Under the nose of a mobile robot, two charging contacts pass through an aluminium bottom plate. Each has a threaded stem that is live at 29.2 V and 12 A while docked. This part goes between the stem's nut and the plate's upper face, and keeps them apart electrically.

- Stem: M6, in the centre of a 12.2 mm hole in the plate.
- Nut: 10 across flats, pulling with about 1 kN.
- An insulating neck fills the hole from below but stops 0.3 short of the upper face, so it gives no support.
- The stems are 60 apart.
- Dust and some cleaning water can be expected.
- 48 a year.

The nut is smaller than the hole beneath it, 11.5 over its corners against 12.2. This washer therefore has to bridge the hole as well as insulate. At 4 mm thick, its section round the hole's edge is π × 12.2 × 4 = 153 mm², and 1 kN shears it with 6.5 MPa. Bending asks more of it. The nut presses about 2 mm inside the hole's edge, which tips the ring's section with 1000 × 2 / 2π = 318 N mm. On a section of 7.7 × 4 mm that is 15.5 MPa on average, and about 30 MPa at the bore, where it is highest. Acetal yields at some 65 MPa, so it carries both. It also takes up little water and turns cleanly from bar.

The outside is 22 mm. From a corner of the nut a leakage path runs 5 mm across the top and 4 mm down the side. The shortest path is underneath, 2.8 mm from the bore to the plate's hole, which is still ample at 29 V.

The bore is 6.6, so the ring drops over the thread. Both ends are alike, with small chamfers, and it can't be fitted the wrong way up.

CAD program (CadQuery, mm):

```python
"""Pad cap."""

import cadquery as cq

CLEAR = {3: 3.4, 4: 4.5, 5: 5.5, 6: 6.6, 8: 9.0}
CAP_D = 22
CAP_T = 4

bore = CLEAR[6]
d = CAP_D
h = CAP_T
edge = 0.3

result = (
    cq.Workplane("XY")
    .circle(d / 2)
    .circle(bore / 2)
    .extrude(h)
    .faces("<Z or >Z")
    .edges()
    .chamfer(edge)
)
```
